- Outer shell of a folding watch clasp; seen, touched, and worn under cuffs. 50,000 a year.
- Datum: the centre of the wrist's curve; places are (angle, radius).
- Spring bars lie across it, with bodies 19 mm long and 0.8 mm tips: latch at (-33.2°, 41.0) and (-18.8°, 41.0), folding leaf at (-14.4°, 41.75), bracelet at (about 20°, 40).
- The bracelet's bar must also fit four more places, each 2 mm further out.
- The folded parts inside reach 43.35 mm radius.
- Two buttons, with necks 5 mm wide and 1.5 thick, pass out sideways at (-26°, 40.65). They are in place before the cover comes down over them.
- Pull: 100 N from the bracelet's bar to the latch.
- Stiff length: at most 60 mm.
- Sweat.

A bowed channel covers the works and carries the pull in its two walls. It is 0.7 mm stainless 304, 19 mm wide inside, with its roof at 44 mm radius, 0.65 mm clear of the folded parts. It spans 71 degrees, 52 mm straight across, so the outermost bars keep steel beyond them.

The walls reach in to 38.5 mm radius, 1.5 mm past the bracelet bar's axis. Their free edges end up 14% shorter than the roof, so the strip is annealed to take this forming. It is strong enough: each bar tip presses with 50 / (0.8 × 0.7) = 89 MPa, against about 230.

Each wall has eight 0.9 mm holes, pierced after forming so that they stay in line. Notches 5.4 mm wide are open towards the wrist, so the cover drops over the buttons. Corners of the walls are rounded at 0.8 mm for skin and cuffs.

The model, in CadQuery:

```python
"""Clasp cover."""

from math import acos, atan2, degrees, hypot
import cadquery as cq

THROUGH = 10
PITCH = 10
LINK_R = 1.4
LINK_GAP = 0.2
SIDE_PLAY = 0.1
ROW_SLOPES = ((48, 61, 83, 97, 114, 131, 147), (33, 58, 89, 100, 113, 129, 146))  # from 12 and from 6
FIRST_PIN = (23.9, 2.2)
BAR_D = 1.5
BAR_HOLE = 1.6
BAR_TIP_HOLE = 0.9
LINK_SPAN = PITCH - 2 * LINK_R - LINK_GAP
CLASP_R, LATCH_AT, STUD_SETBACK = 40, -26, 8.5
FOLD_LIFT = 2
COVER_R, COVER_T, COVER_W, COVER_H, COVER_BEND, COVER_CORNER = 44, 0.7, 19, 6.2, 0.8, 0.8
COVER_END, ADJUST_HOLES = 35.5, 5  # the holes share out one link's length
LEAF_LEG = 2.7
CLASP_PIN = 1.5
INNER_BOW, FOLDING_BOW = (13, 28, 44), (LEAF_LEG, 30, 29.5)  # from pin to pin: a straight, then a bow's radius and angle, then a leg
BOX_T = 0.6
STUD_ROOM = 5
BUTTON_T = 1.5
BUTTON_NECK = 5
ARM_W = 1.8
BOX_BAR = (STUD_ROOM + BAR_D) / 2 + ARM_W + SIDE_PLAY


def shift(y, z=0):
    """A move along y and z."""
    return cq.Location((0, y, z))


def tilt(angle):
    """A turn about x."""
    return cq.Location((0, 0, 0), (1, 0, 0), angle)


def clock(angle):
    """A turn of so many degrees clockwise from 12, with y pointing outward."""
    return cq.Location((0, 0, 0), (0, 0, 1), -angle)


def position(place):
    return cq.Vector(*place.toTuple()[0])


def chain(half, slopes):
    """The place of each row's hinge pin in one half of the bracelet, and last the clasp's pin."""
    places, place = [], half * shift(*FIRST_PIN)
    for before, slope in zip((0, *slopes), slopes):
        places.append(place * tilt(before - slope))
        place = places[-1] * shift(PITCH)
    return [*places, places[-1] * shift(LINK_SPAN)]


def on_clasp(angle):
    """A pin's place on the clasp's bow."""
    return tilt(-angle) * shift(0, CLASP_R)


def leaf_end(straight, radius, angle):
    """The place of a leaf's far pin."""
    return shift(straight, -radius) * tilt(-angle) * shift(LEAF_LEG, radius)


def reach_on_clasp(point, distance):
    """The angle at which the clasp's bow lies so far from a point."""
    return degrees(atan2(point.y, point.z) + acos((point.Length**2 + CLASP_R**2 - distance**2) / (2 * point.Length * CLASP_R)))


UPPER, LOWER = chain(clock(0), ROW_SLOPES[0]), chain(clock(180), ROW_SLOPES[1])
CLASP_CHORD = position(UPPER[-1]) - position(LOWER[-1])
LEAF_PIN, LATCH = on_clasp(LATCH_AT) * shift(-STUD_SETBACK), on_clasp(LATCH_AT) * shift(0, -CLASP_PIN / 2)
FOLD_PIN = LEAF_PIN * leaf_end(*INNER_BOW) * tilt(-FOLD_LIFT) * clock(180)
COVER_PIVOT, BUTTON_AXIS = FOLD_PIN * leaf_end(*FOLDING_BOW), LATCH * shift(0, BOX_T + BAR_HOLE / 2)
FIRST_HOLE = reach_on_clasp(position(LEAF_PIN), CLASP_CHORD.Length)
CLASP_BARS = [on_clasp(FIRST_HOLE), COVER_PIVOT, *[BUTTON_AXIS * shift(side * BOX_BAR) for side in (1, -1)]]
COVER_HOLES = CLASP_BARS + [on_clasp(FIRST_HOLE + degrees(k * PITCH / ADJUST_HOLES / CLASP_R)) for k in range(1, ADJUST_HOLES)]


def cross_holes(diameter, places):
    points = [(position(place).y, position(place).z) for place in places]
    return cq.Workplane("YZ").pushPoints(points).circle(diameter / 2).extrude(2 * THROUGH, both=True)


def cover_form(grow, depth, end=COVER_END):
    """The room inside the clasp's cover, grown by so much all round."""
    channel = (
        cq.Sketch()
        .push([(0, COVER_R + grow - depth / 2)])
        .rect(COVER_W + 2 * grow, depth)
        .reset()
        .vertices(">Y")
        .fillet(COVER_BEND + grow)
    )
    return (
        cq.Workplane("XZ")
        .placeSketch(channel)
        .revolve(2 * end, (0, 0, 0), (1, 0, 0))
        .rotate((0, 0, 0), (1, 0, 0), -end)
    )


button_room = cq.Workplane(cq.Plane(BUTTON_AXIS * shift(0, BUTTON_T / 2 + LINK_GAP - THROUGH))).box(
    2 * COVER_W, BUTTON_NECK + 2 * LINK_GAP, THROUGH, centered=(True, True, False)
)

cover = (
    cover_form(COVER_T, COVER_H)
    .cut(cover_form(0, COVER_H))
    .cut(button_room)
    .edges("|X")
    .filter(lambda e: hypot(e.Center().y, e.Center().z) < CLASP_R)
    .fillet(COVER_CORNER)
    .cut(cross_holes(BAR_TIP_HOLE, COVER_HOLES))
)

result = cover
```
